- Keeps water off a gearmotor, 1 m deep in fresh water; five a year.
- Datum: the open mouth, level with the gearbox's front face; lengths run rearward on the motor's axis.
- Gearmotor inside: 37 across to 24, then 35 across to 70. The casing is to be bonded to the gearbox.
- Six leads, 1.1 across, leave a plug that ends at 69.4, off the axis. They need bends of 3.5 radius, and go out at the rear in a row at 2.5 pitch, sealed by poured resin that should grip over at least 12 mm of length.
- The mouth enters a holder's recess 39.6 across and meets a sealing ring 39.2 x 32.
- A block's flat top lies 21 below the axis.
- Inside pressure may fall 25 kPa below the water's. The motor gives off up to 5 W.

Aluminium passes the motor's heat to the water, and anodising protects it. The casing is turned outside while the bar is still solid, then bored, because a 1 mm wall would give way under the tool.

The mouth is 39.2 mm across, which fits the recess and clears the block by 1.4 mm. Its 37.2 mm bore leaves 0.1 mm all round for adhesive. Behind the gearbox the body tapers to 37.5 mm, following the slimmer motor.

A room 28 mm across and 3.5 mm long lets the leads turn from the plug to the axis. They pass a 1.5 mm floor through 1.2 mm holes into a well 16 mm across and 16 mm deep, in an 18 mm boss. The resin is poured there.

When the inside pressure is low, water pushes the resin against the floor with 0.025 x 201 = 5 N. Near the surface a warm motor turns this round: air sealed in at 20 °C and warmed by 30 K gains 101 x 30 / 293 = 10 kPa, which pushes the resin outward with 0.010 x 201 = 2 N. Only the bond holds it then. Over the well's wall of 3.14 x 16 x 16 = 804 mm² that is 0.0025 MPa, which is little for a sound bond, so the well is masked from the anodising, abraded and primed before the resin is poured.

The model, in build123d:

```python
"""Motor casing. Origin: the middle of its mouth; z points to the closed end."""

from build123d import *

LEAD_IN = 0.3
GEARBOX_L = 24
CAN_L = 31
CAP_L = 15
CAN_BACK = GEARBOX_L + CAN_L
XH_PITCH = 2.5
XH_PINS = 6
CASING_D, CASING_NECK_D, CASING_END_R = 39.2, 37.5, 4  # clears the gearmotor with a wall of 1
CASING_WALL, CASING_TAPER, CASING_FLOOR, CASING_PLAY = 1, 12, 1.5, 0.5
LEAD_ROOM_D, LEAD_ROOM_L, THROAT_L = 28, 3.5, 2.5  # dry, where the leads cross from their plug to the boss
WELL_D, WELL_DEPTH, LEAD_HOLE_D = 16, 16, 1.2
WELL_BOSS_D = WELL_D + 2 * CASING_WALL
CASING_STEP = GEARBOX_L + CASING_PLAY
CASING_DEPTH = CAN_BACK + CAP_L + CASING_PLAY
LEAD_ROOM_END = CASING_DEPTH + LEAD_ROOM_L
THROAT_END = LEAD_ROOM_END + THROAT_L
CASING_END = LEAD_ROOM_END + CASING_FLOOR
CASING_L = THROAT_END + CASING_FLOOR + WELL_DEPTH
FROM_BASE = (Align.CENTER, Align.CENTER, Align.MIN)
FROM_TOP = (Align.CENTER, Align.CENTER, Align.MAX)


def blind_hole(d, depth):
    """A flat-ended hole with its lead-in, at each current location."""
    Cylinder(d / 2, depth, align=FROM_TOP, mode=Mode.SUBTRACT)
    Cone(d / 2, d / 2 + LEAD_IN, LEAD_IN, align=FROM_TOP, mode=Mode.SUBTRACT)


def lead_spots():
    return [(0, (k - (XH_PINS - 1) / 2) * XH_PITCH) for k in range(XH_PINS)]


rim, neck, boss, shoulder = CASING_D / 2, CASING_NECK_D / 2, WELL_BOSS_D / 2, CASING_STEP + CASING_WALL
with BuildPart() as casing:
    with BuildSketch(Plane.XZ) as section:
        Polygon((0, 0), (rim, 0), (rim, shoulder), (neck, shoulder + CASING_TAPER), (neck, CASING_END), (boss, CASING_END), (boss, CASING_L), (0, CASING_L), align=None)
        fillet(section.vertices().sort_by_distance((neck, CASING_END))[0], CASING_END_R)
        chamfer(section.vertices().sort_by_distance((boss, CASING_L))[0], LEAD_IN)
    revolve(axis=Axis.Z)
    with Locations(Plane((0, 0, 0), z_dir=(0, 0, -1))):
        blind_hole(CASING_D - 2 * CASING_WALL, CASING_STEP)
    with Locations(Plane((0, 0, CASING_STEP), z_dir=(0, 0, -1))):
        blind_hole(CASING_NECK_D - 2 * CASING_WALL, CASING_DEPTH - CASING_STEP)
    Cylinder(LEAD_ROOM_D / 2, LEAD_ROOM_END, align=FROM_BASE, mode=Mode.SUBTRACT)
    Cylinder(WELL_D / 2, THROAT_END, align=FROM_BASE, mode=Mode.SUBTRACT)
    with Locations((0, 0, CASING_L)):
        blind_hole(WELL_D, WELL_DEPTH)
    with Locations(*lead_spots()):
        Hole(LEAD_HOLE_D / 2)

result = casing.part
```
